To change a solar fuse, an electrician tilts this carrier out of its holder, with the current already off. Positions in mm from the pivot's axis, carrier shut: x forward, y up.
- Pivot pin 2 thick, 12 free between the housing's bosses; opens 70° forward and stops there.
- Fuse 10.3 x 38, axis at x -18, from y -6.3 to 31.7; when open it slides out lengthwise.
- Clips grip the fuse's left and right sides at y -6.1 to 2.1 and 25.5 to 31.5.
- A curved rib in the housing, 39.7 from the pivot's axis, passes over the carrier and keeps the fuse down in it while the fuse's lower end is in its clip.
- Housing opening 14 wide, y 4.8 to 39.2, in a front wall 1.3 thick with its face at x 6.5. Inside, 15.2 is free.
- Stays shut or open by itself, with or without a fuse.
- Opened by a fingernail, within a 17.8 wide module.
- The fuse gives off 2.8 W, in air up to 80 °C.
- Make 80,000 a year.

The carrier has to hold the fuse firmly yet leave its sides bare for the clips, beside a heat source of 2.8 W. It is injection-moulded in glass-filled, flame-retardant nylon.

- Next to the clips the cradle is only 5.6 mm wide and touches the fuse in front and behind. Between the clips it becomes a closed collar, 13.5 mm wide.
- The pocket is 10.6 mm wide at its foot and widens upward, so both the fuse and the mould's slide come out.
- Pips 0.45 mm high make the cheeks 14.4 mm wide in a 14.0 mm opening, so each lip springs 0.2 mm. One pair sits behind the lips when shut, the other in front of them when open.
- The grip's top stands 4 mm off the housing, with a recess 7 mm high for the nail.
- A step above the hub meets the opening's sill at 70°.
- The cheeks are hollowed to a 1.6 mm web, which avoids a thick block of nylon.

The part in CadQuery (millimetres):

```python
"""Fuse carrier, drawn shut, with its pivot's axis at x 53.5, y -18.5. Its pips spring the housing's lips 0.2 each, and click in behind them when it is shut and before them when it is open."""

from math import cos, radians, sin, tan
import cadquery as cq

DRAFT = 0.5
MODULE = 17.8
SKIN = 1.3
NOSE = 22.5
HALF = MODULE / 2
PIVOT_D = 2
HOLDER_FRONT = 60
FUSE_D = 10.3
FUSE_AT = (35.5, -24.8)
CARRIER_W = 13.5
SILL = -13.7
GRIP_Y = 5
NAIL_GAP, NAIL_Y, GRIP_T = 4, 15.5, 1.8  # recess behind the top of the grip
CARRIER_PIVOT, CARRIER_SWING = (53.5, -18.5), 70  # so far open, the fuse is 7 from one clip and 10 from the other
CRADLE_W, CRADLE_R, HUB_W, HUB_R = 5.6, 6.8, 11.5, 2.5
PIP_D, PIP_H, PIP_CLEAR = 2.6, 0.45, 0.85  # pips on the carrier's cheeks


def turned(point, angle, about=(0, 0)):
    x, y, a = *point, radians(angle)
    return about[0] + x * cos(a) - y * sin(a), about[1] + x * sin(a) + y * cos(a)


def pad(x0, y0, x1, y1, z0, z1):
    """A rectangular rib that narrows from z0 to z1."""
    outline = cq.Workplane("XY", origin=((x0 + x1) / 2, (y0 + y1) / 2, z0)).rect(abs(x1 - x0), abs(y1 - y0))
    return outline.extrude(z1 - z0, taper=DRAFT)


def prism(points, z0, z1):
    """A rib or pocket of any anticlockwise outline that narrows from z0 to z1. Its inside corners stay sharp."""
    inset, up = abs(z1 - z0) * tan(radians(DRAFT)), cq.Vector(0, 0, 1)
    base = [cq.Vector(px, py, z0) for px, py in points]
    end = []
    for before, corner, after in zip(base[-1:] + base[:-1], base, base[1:] + base[:1]):
        u, v = (corner - before).normalized(), (after - corner).normalized()
        end.append(corner + up.cross(u + v) * (inset / (1 + u.dot(v))) + up * (z1 - z0))
    sides = [[base[i - 1], base[i], end[i], end[i - 1]] for i in range(len(base))]
    faces = [cq.Face.makeFromWires(cq.Wire.makePolygon(loop, close=True)) for loop in [base, end, *sides]]
    return cq.Workplane(obj=cq.Solid.makeSolid(cq.Shell.makeShell(faces)))


def post(places, d, z0, z1, draft=DRAFT):
    """Round bosses or cored holes that narrow from z0 to z1."""
    return cq.Workplane("XY", origin=(0, 0, z0)).pushPoints(places).circle(d / 2).extrude(z1 - z0, taper=draft)


def bore(places, d, z0, z1):
    return post(places, d, z0, z1, 0)


def fuse_pocket():
    outline = cq.Workplane("ZX", origin=(FUSE_AT[0], FUSE_AT[1], 0)).circle((FUSE_D + 0.3) / 2)
    return outline.extrude(60 - FUSE_AT[1], taper=-DRAFT)


def when_open(x, y):
    """The point of the shut carrier that comes to x, y when it is open."""
    return turned((x - CARRIER_PIVOT[0], y - CARRIER_PIVOT[1]), CARRIER_SWING, CARRIER_PIVOT)


x, floor, side, back, front = *FUSE_AT, CARRIER_W / 2, FUSE_AT[0] + 6, HOLDER_FRONT
sill, grip, heel = when_open(front - SKIN, SILL), front + NAIL_GAP, CARRIER_PIVOT[1] - HUB_R + 0.3
pips = [(front - SKIN - PIP_CLEAR, 8), when_open(front + PIP_CLEAR, -2.5)]

web = prism([(back, heel), (CARRIER_PIVOT[0], heel), (55, -16.8), sill, turned((1.7, 0), CARRIER_SWING, sill), (55, -9.6), (59.4, SILL + 1.5),
             (front, SILL + 1.5), (front, 1), (grip + 1, GRIP_Y + 0.5), (grip + 1, NAIL_Y), (front - 0.2, NAIL_Y), (front - 0.2, 20),
             (50, 20.3), (back, 18.4)], 0, side)  # the step above the hub meets the sill when the carrier is open
pocket = prism([(back + 1.5, heel + 1.4), (49.2, heel + 1.4), (49.2, -9.4), (55, -8.1), (58.5, -9.8), (58.5, 1.6), (grip - 0.2, 6.4),
                (grip - 0.2, NAIL_Y - 1.5), (58.3, NAIL_Y - 1.5), (58.3, 18.6), (50, 18.8), (back + 1.5, 17.2)], side, 0.8)

carrier = (
    web.cut(pocket)
    .union(post([CARRIER_PIVOT], 2 * HUB_R, 0, side))
    .cut(bore([CARRIER_PIVOT], 6, HUB_W / 2, side))
    .union(post(pips[:1], PIP_D + 0.4, 0, side))
    .union(post(pips, PIP_D, side, side + PIP_H, draft=65))
    .union(prism([(grip, GRIP_Y), (grip + GRIP_T, GRIP_Y), (grip + GRIP_T, NOSE), (grip, NOSE)], 0, HALF - 0.3))
    .union(pad(x - CRADLE_R, floor - 1.2, x + CRADLE_R, 10, 0, CRADLE_W / 2))  # the cradle passes between the clips' blades
    .union(pad(x - CRADLE_R, -15, x + CRADLE_R, -4.5, 0, side))
)
carrier = (
    carrier.union(carrier.mirror("XY"))
    .cut(fuse_pocket())
    .cut(bore([CARRIER_PIVOT], PIVOT_D + 0.2, -HALF, HALF))
)

result = carrier
```
